An idle roller at the front of a rail robot turns on a fixed axle held at both ends. This part holds the outer end. The datum is the axle's centre.

- The axle is 25 mm in diameter. With its retaining block removed, it must leave straight downward, together with the roller.
- The retaining block is a 70 mm disc on the outer face. It has two holes for M6 screws, 25 mm ahead of and behind the axle.
- The frame's front beam is a 40 mm square steel tube that runs parallel to the axle, centred 118 mm above it. It passes this part and ends 7 mm beyond its outer face.
- The roller ends 11 mm inside the inner face.
- Loads: 600 N upward, and 500 N along the robot when the roller hits something. Sideways force goes to the other end.
- The floor lies 80 mm below the axle. Wet; 60 a year.

All loads lie in the plane of the part, so a plate is the natural form: 6 mm S235, laser-cut. A square window goes over the beam and is welded round it, which holds the plate square without a bracket. Cold-formed 40 mm tube may measure up to 40.5 mm, 0.3 mm too much to enter a 40.2 mm window, so the window measures 41 mm. On a 40 mm beam the axle can then swing about 3.5 mm forward or back, so a jig must hold the axle in place, in height and along the robot, and the plate square for welding.

A 25.6 mm slot runs from the axle down and out through the lower edge. The upward load pushes the axle toward the closed end: if the retaining block slips on its screws, the axle rises by 0.3 mm at most and stays held. The block's two M6 threads sit in the plate itself, six turns each.

The plate is rounded to 50 mm about the axle and tapers up to the beam. A 500 N knock acts 98 mm below the beam's underside, where the plate is about 76 mm wide: 49,000/5,850 = 8 MPa. The round lower end stays 30 mm off the floor.

CAD program (FreeCAD, mm):

```python
"""Outer fork, laid flat: the origin is the axle's centre on one face, and Y points up on the robot."""

import FreeCAD as App
import Part
from FreeCAD import Vector

SIDES = (-1, 1)  # left, right
WELD_GAP = 0.5  # a side: cold-formed 40 mm tube may measure up to 40.5
RAIL_TOP = 30
TUBE = 40
TUBE_R = 3
FRAME_LOW = 178
FRAME_MID = FRAME_LOW + TUBE / 2
IDLE_D = 100
IDLE_Z = RAIL_TOP + IDLE_D / 2
IDLE_BEARING = (25, 52, 15)
FORK_T = 6
FORK_R = 50
AXLE_BLOCK_HOLES = 50


def grid(x, y, z=0):
    """The corners of a rectangle of holes, or the two ends of a row."""
    return [Vector(i * x / 2, j * y / 2, z) for i in (SIDES if x else (0,)) for j in (SIDES if y else (0,))]


def bore(shape, places, d, depth):
    """Holes that go down from their places."""
    return shape.cut([Part.makeCylinder(d / 2, depth, p, Vector(0, 0, -1)) for p in places])


def extrude_outline(arc, points):
    """A plate from an arc and the straight lines that close it."""
    wire = Part.Wire([arc.toShape()] + Part.makePolygon(points).Edges)
    return Part.Face(wire).extrude(Vector(0, 0, FORK_T))


def fillet_upright(plate, r, y_min):
    """Round the plate's upright edges from y_min up."""
    edges = [e for e in plate.Edges
             if abs(e.CenterOfMass.z - FORK_T / 2) < 0.01 and e.CenterOfMass.y > y_min - 0.01]
    return plate.makeFillet(r, edges)


def fork_outline():
    """A plate that hangs on the front beam, about the idle axle."""
    beam = FRAME_MID - IDLE_Z
    top = beam + TUBE / 2 + 12
    half = TUBE / 2 + 12

    # each side runs from (FORK_R, 0) to (half, top) and leaves the circle a little above the axle
    dx = half - FORK_R
    t = -2 * FORK_R * dx / (dx ** 2 + top ** 2)
    right = Vector(FORK_R + t * dx, t * top, 0)
    left = Vector(-right.x, right.y, 0)
    plate = extrude_outline(
        Part.Arc(left, Vector(0, -FORK_R, 0), right),
        [right, Vector(half, top, 0), Vector(-half, top, 0), left],
    )
    plate = fillet_upright(plate, 8, top)

    size = TUBE + 2 * WELD_GAP
    window = Part.makeBox(size, size, FORK_T, Vector(-size / 2, beam - size / 2, 0))
    return plate.cut(fillet_upright(window, TUBE_R, beam - size / 2))


fork = fork_outline()

# the axle drops out downward
slot_r = (IDLE_BEARING[0] + 0.6) / 2
slot = extrude_outline(
    Part.Arc(Vector(slot_r, 0, 0), Vector(0, slot_r, 0), Vector(-slot_r, 0, 0)),
    [
        Vector(-slot_r, 0, 0),
        Vector(-slot_r, -FORK_R - slot_r, 0),
        Vector(slot_r, -FORK_R - slot_r, 0),
        Vector(slot_r, 0, 0),
    ],
)
fork = fork.cut(slot)
fork = bore(fork, grid(AXLE_BLOCK_HOLES, 0, FORK_T), 6, FORK_T)  # M6

result = fork.removeSplitter()
Part.show(result)
```
